Each foot of a boat's carrying handle is bolted to the side of a formed plastic deck, and rain or spray must not follow the bolt inside. Please design the seal between foot and deck.

Datum is the M6 bolt's axis. The deck's hole is 6.6 mm and its face is flat. The foot reaches 16.5 mm from the axis towards the handle's outer end, 20.5 mm towards its middle and 14.5 mm to each side. Its corners have a radius of 10 mm at the outer end and 3 mm at the inner. A bonded seal under the bolt's head already keeps water out of the foot's own hole.

The loaded boat weighs 44 kg and hangs from four such bolts, so each foot carries about 110 N along the deck's face. Sun, salt water and years of clamping are normal. The seal shouldn't show round the foot. Order quantity: 400 a year.

The seal has to close round one bolt and stay out of sight, so it can be a plain flat pad, the same for every foot. EPDM stands sun and salt water. It is cut from 2 mm sheet on the laser, which needs no tool.

The pad is 29 x 23 mm, centred on the bolt, with corners of R7. Before it is clamped, it lies 2 mm inside the foot at the outer end, 3 mm at the sides and 6 mm at the inner end. Being symmetrical, it can go on with either end outward and either face down, as long as its long side lies along the handle. The 6.6 mm hole matches the deck's.

Clamped, it goes from 2 to 1.7 mm, or 15%. That is enough to follow a formed surface, while the joint stays thin and the foot rocks little on it under the handle's pull.

Rubber keeps its volume, though, so the squeezed pad spreads by 1/√0.85, or about 8.5%. Its half length grows from 14.5 to 15.7 mm and stays 0.8 mm inside the foot's outer end. A pad 31 mm long would grow from 15.5 to 16.8 mm there, and show by 0.3 mm.

The model, in FreeCAD:

```python
"""Handle gasket."""

import FreeCAD as App
import Part
from FreeCAD import Vector

GASKET = 2
HANDLE_PAD = (37, 29, 8)
CLEAR = {3: 3.4, 4: 4.5, 5: 5.5, 6: 6.6, 10: 10.2, 12: 12.2}
size = [HANDLE_PAD[0] - 8, HANDLE_PAD[1] - 6]  # stays hidden under the foot when squeezed
radius = 7
thickness = GASKET
holes = [([(0, 0)], CLEAR[6])]
centre = (0, 0)

corner = Vector(centre[0] - size[0] / 2, centre[1] - size[1] / 2, 0)
part = Part.makeBox(size[0], size[1], thickness, corner)
upright = [e for e in part.Edges if e.BoundBox.ZLength > thickness / 2]
part = part.makeFillet(radius, upright)
for places, d in holes:
    for x, y in places:
        part = part.cut(Part.makeCylinder(d / 2, thickness, Vector(x, y, 0)))

result = part
Part.show(result)
```
